- The hard inside and back of a robot fingertip; a soft silicone pulp has to stay fast on its palm side.
- Origin: the fingertip's joint axis; y to the back, z to the tip.
- Joint: between two ears 11.4 mm apart, on a 4 mm pivot in two bushes, 5.5 mm across and 3 mm long. The ears are rounded at 5 mm from the axis. Measured from the link that carries them, the tip leans 26° toward the palm when the finger is open and up to 117° when it is closed.
- Between the bushes, round the pivot: a return spring, coil 5.85 mm across and 3.8 mm long, with one leg resting on this part.
- Coupling bar: 1.5 mm thick, eye 4.6 mm across, on a 2.5 × 10 mm grooved pin at y −3.3, z 7.5. It arrives from the palm side.
- Load: 80 N on the pulp at z 42 pushes the tip backward. The bar then pulls up to 780 N and the joint carries 775 N.
- Room: 17 mm wide, 56 mm long. It should look like a fingertip.
- 1,500 a year.

At 1,500 a year a mould pays for this shape, with its curved back, nail and pockets. Glass-filled PA6 takes the pin loads: 780 N on 2.5 mm × 7.4 mm of pin is 42 MPa, and 775 N over the two bush seats is 23 MPa.

The tongue is 11 mm wide, 0.2 mm clear of each ear. A 4 mm wide room between the bushes holds the spring and leaves a shoulder behind each bush. The bar's slot, about 2.5 mm wide, and the spring's room both open toward the palm and widen that way, so the mould draws out of them.

Beyond the joint the core is hollow, 9.4 mm wide, and the silicone fills it. A 2 mm spine stands in the middle with five 1.8 mm holes. The silicone runs through them and is locked in as well as bonded.

The tip reaches 50.6 mm beyond the joint axis and the tongue 4.3 mm behind it, so the part is 54.9 mm long. It is about 15 mm wide. The nail lies 0.2 mm below the skin.

The part in CadQuery (millimetres):

```python
"""Distal core long."""

from math import acos, atan2, cos, degrees, dist, hypot, radians, sin
import cadquery as cq

DRAFT = 0.026
TONGUE_W = 11
HUB_R = 4.6
PIVOT_D = 4
BUSH_D = 5.5
SPRING_ROOM = (4, 3.05, 4.3)
TONGUE_BACK = 4.2
TIP_BUSH_L = 3
LEAD_IN = 0.3
BAR_PIN_D = 2.5
DISTAL_PIN = (-3.3, 7.5)
DISTAL = [  # along the segment, half width, palm side, back, fullness
    (1, 7.2, -5.8, 5.9, 2.7), (9, 7.6, -5.8, 7.1, 2.7), (15, 7.6, -4.9, 7.7, 2.6), (21, 7.4, -2.7, 8.2, 2.5), (26, 7.2, -1.4, 8.6, 2.4),
    (31, 7.1, -3.0, 8.2, 2.4), (37, 7.1, -5.3, 6.8, 2.5), (43, 6.9, -5.7, 4.7, 2.6), (46.5, 6.2, -4.6, 3.4, 2.6), (49, 4.8, -2.6, 2.4, 2.5), (50.2, 3.0, -0.8, 1.6, 2.3),
    (50.6, 1.0, 0.3, 0.8, 2.0),
]
DISTAL_ROOT = [(10, -1.7), (-10, 16.7)]  # slanted face that the tongue stands on
DISTAL_SEAM = [(-12, 15), (1.2, 15), (3, 28), (1.3, 39), (-2, 54)]
DISTAL_POCKETS, DISTAL_POCKET_X = [[(-2, 11.8), (1.9, 7.7), (8.5, 8.2), (8.5, 12.6)], [(2.7, 6.9), (4.8, 4.6), (8.5, 7.3)]], 4.4
DISTAL_SPINE = [(6, 11.5), (-2.6, 11.5), (-2.2, 17), (0.6, 25), (-2.8, 37), (-2.8, 46), (1.6, 46), (5.2, 37), (7, 27)]
DISTAL_HOLLOW = [(-30, 12.8), (5.2, 13.3), (6.2, 26), (5.6, 32), (3.4, 40.5), (-30, 41.3)]
SPINE_T, KEY_HOLE_D, HOLLOW_W, BAR_SLOT_W = 2, 1.8, 9.4, 2.4
KEY_HOLES = [(-0.9, 43.3), (-0.5, 37.5), (0.6, 32.5), (1.1, 21), (-0.1, 17.2)]  # the pad runs through them
NAIL, NAIL_DEPTH = (10.6, 34.5, 49), 0.2


def turned(point, angle, about=(0, 0)):
    c, s = cos(radians(angle)), sin(radians(angle))
    return about[0] + point[0] * c - point[1] * s, about[1] + point[0] * s + point[1] * c


def heading(a, b):
    return degrees(atan2(b[1] - a[1], b[0] - a[0]))


def outline(points, radius, corners=None):
    """A polygon whose corners are rounded: all, or those that are selected."""
    return cq.Sketch().polygon([*points, points[0]]).vertices(corners).fillet(radius).reset()


def lever(a, b):
    """Two circles (x, y, radius), joined by their tangents."""
    way, spread = heading(a, b), degrees(acos((a[2] - b[2]) / dist(a[:2], b[:2])))
    points = [turned((eye[2], 0), way + side * spread, eye) for eye, side in ((a, -1), (b, -1), (b, 1), (a, 1))]
    return (
        cq.Sketch()
        .polygon([*points, points[0]])
        .push([a[:2]]).circle(a[2]).reset()
        .push([b[:2]]).circle(b[2]).reset()
    )


def evened(rows, count):
    """Rows at even steps, on curves that pass through the given ones and never overshoot them."""
    steps = [hypot(b[0] - a[0], max(abs(v - u) for u, v in zip(a[1:], b[1:]))) for a, b in zip(rows, rows[1:])]
    rates = [[(v - u) / h for u, v in zip(a, b)] for a, b, h in zip(rows, rows[1:], steps)]
    slopes = [rates[0], *([2 * p * q / (p + q) if p * q > 0 else 0 for p, q in zip(a, b)] for a, b in zip(rates, rates[1:])), rates[-1]]
    out = []
    for i in range(count):
        s, k = i * sum(steps) / (count - 1), 0
        while k < len(steps) - 1 and s > steps[k]:
            s, k = s - steps[k], k + 1
        t, h = s / steps[k], steps[k]
        out.append([(1 + 2 * t) * (1 - t) ** 2 * a + t * (1 - t) ** 2 * h * p + t * t * (3 - 2 * t) * b + t * t * (t - 1) * h * q
                    for a, b, p, q in zip(rows[k], rows[k + 1], slopes[k], slopes[k + 1])])
    return out


def full(angle, fullness):
    """A point of the unit superellipse: fullness 2 is a circle, 4 nearly square."""
    c, s = turned((1, 0), angle)
    reach = (abs(c) ** fullness + abs(s) ** fullness) ** (-1 / fullness)
    return reach * c, reach * s


def limb(rows, count=20):
    """A smooth solid along z through oval sections."""
    sections = []
    for z, half, palm, back, fullness in evened(rows, count):
        unit = [full(225 + 15 * k, fullness) for k in range(24)]
        points = [cq.Vector(half * x, (palm + back) / 2 + (back - palm) / 2 * y, z) for x, y in unit]
        edge = cq.Edge.makeSpline(points, periodic=True, parameters=list(range(25)))
        sections.append(cq.Wire.assembleEdges([edge]))
    return cq.Workplane(obj=cq.Solid.makeLoft(sections))


def prism(points, half):
    """A polygon (y, z), extruded so far to both sides."""
    return cq.Workplane("YZ").polyline(points).close().extrude(half, both=True)


def wedge(width, taper):
    """A slab along z that is so wide at y = 0, and widens (taper 1) or narrows (taper -1) toward the palm."""
    points = [(side * (width / 2 - taper * DRAFT * y), y) for side, y in ((1, 12), (-1, 12), (-1, -30), (1, -30))]
    return cq.Workplane("XY").polyline(points).close().extrude(60, both=True)


def distal_hollow():
    """The room that cores out a distal segment from the palm side; the pad fills it."""
    room = cq.Workplane("YZ").placeSketch(outline(DISTAL_HOLLOW, 1, "not <X")).extrude(HOLLOW_W, both=True)
    return room.intersect(wedge(HOLLOW_W, 1))


def pulp_zone():
    """The part of a distal segment that is soft; its faces lean both ways from the middle, for draft."""
    corners = cq.selectors.BoxSelector((0, 10, -1), (10, 50, 1))
    seam = outline([*DISTAL_SEAM, (-16, 54)], 3.5, corners).moved(cq.Location(cq.Plane.named("YZ"))).faces().val()
    right, left = [
        cq.Workplane(obj=cq.Solid.extrudeLinear(seam, cq.Vector(10 * side, 10 * DRAFT, -10 * DRAFT)))
        for side in (1, -1)
    ]
    return right.union(left).union(distal_hollow())


def spine():
    corners = cq.selectors.BoxSelector((-3, 15, -1), (1, 50, 1))
    rib = cq.Workplane("YZ").placeSketch(outline(DISTAL_SPINE, 1, corners)).extrude(SPINE_T, both=True)
    return rib.intersect(wedge(SPINE_T, -1))


def bar_slot():
    """The coupling bar's room in a distal core, widening toward the palm."""
    z = DISTAL_PIN[1]
    points = [(-30, -6), (0.5, -6), (0.5, 1), (4.8, 6), (4.8, z + 2.8), (-30, z + 6)]
    slot = cq.Workplane("YZ").placeSketch(outline(points, 1.5, ">X")).extrude(3, both=True)
    return slot.intersect(wedge(BAR_SLOT_W, 1))


def spring_room():
    """The opening spring's room round the pivot in a distal core, widening toward the palm."""
    width, floor, top = SPRING_ROOM
    room = prism([(-30, -6), (1.3, -6), (floor, -0.8), (floor, top), (-30, top + 30 * DRAFT)], width)
    return room.intersect(wedge(width + 2 * floor * DRAFT, 1))


def nail(body, width, start, end, middle):
    """The thin layer that a nail lies below the skin; middle is a line (y, z) inside the finger."""
    return (
        cq.Workplane("XZ", origin=(0, 0, (start + end) / 2))
        .rect(width, end - start)
        .extrude(40, both=True)
        .edges("|Y and >Z").fillet(width * 0.45)
        .edges("|Y and <Z").fillet(width * 0.3)
        .intersect(prism([*middle, (39, middle[1][1]), (39, middle[0][1])], 20))
        .cut(body.translate((0, -NAIL_DEPTH, 0)))
    )


def cross_holes(points, d):
    """Through holes along x at points (y, z)."""
    return cq.Workplane("YZ").pushPoints(points).circle(d / 2).extrude(10, both=True)


def bush_seat():
    """The seat of a bush at the +x end of the pivot bore, with its lead-in chamfer."""
    cone = cq.Solid.makeCone(
        BUSH_D / 2 - LEAD_IN, BUSH_D / 2 + LEAD_IN, 2 * LEAD_IN,
        cq.Vector(TONGUE_W / 2 - 2 * LEAD_IN, 0, 0), cq.Vector(1, 0, 0),
    )
    return (
        cq.Workplane("YZ", origin=(TONGUE_W / 2, 0, 0))
        .circle((BUSH_D - 0.05) / 2)
        .extrude(-TIP_BUSH_L)
        .union(cq.Workplane(obj=cone))
    )


body = limb(DISTAL)
core = body.cut(prism([*DISTAL_ROOT, (-10, -5), (10, -5)], 10))
core = core.cut(nail(body, *NAIL, [(3, 30), (0.6, 52)]))

tongue = (
    lever((0, 0, HUB_R - 0.3), (-3.2, 9, 3))
    .polygon([(0, 0), (TONGUE_BACK, 0), (TONGUE_BACK, 4.9), (-1, 10), (0, 0)])
    .clean()
)
core = core.union(cq.Workplane("YZ").placeSketch(tongue).extrude(TONGUE_W / 2, both=True, taper=1))
core = core.cut(pulp_zone()).union(spine())

for points in DISTAL_POCKETS:
    pocket = (
        cq.Workplane("YZ", origin=(DISTAL_POCKET_X, 0, 0))
        .placeSketch(outline(points, 0.3))
        .extrude(4, taper=-1)
    )
    core = core.cut(pocket).cut(pocket.mirror("YZ"))

core = core.cut(bar_slot()).cut(spring_room())
core = core.cut(cross_holes([(0, 0)], PIVOT_D + 0.4)).cut(cross_holes([DISTAL_PIN], BAR_PIN_D - 0.05))

# each bush lies between a shoulder and an ear of the link
seat = bush_seat()
core = core.cut(seat).cut(seat.mirror("YZ"))

result = core.cut(cross_holes(KEY_HOLES, KEY_HOLE_D))
```
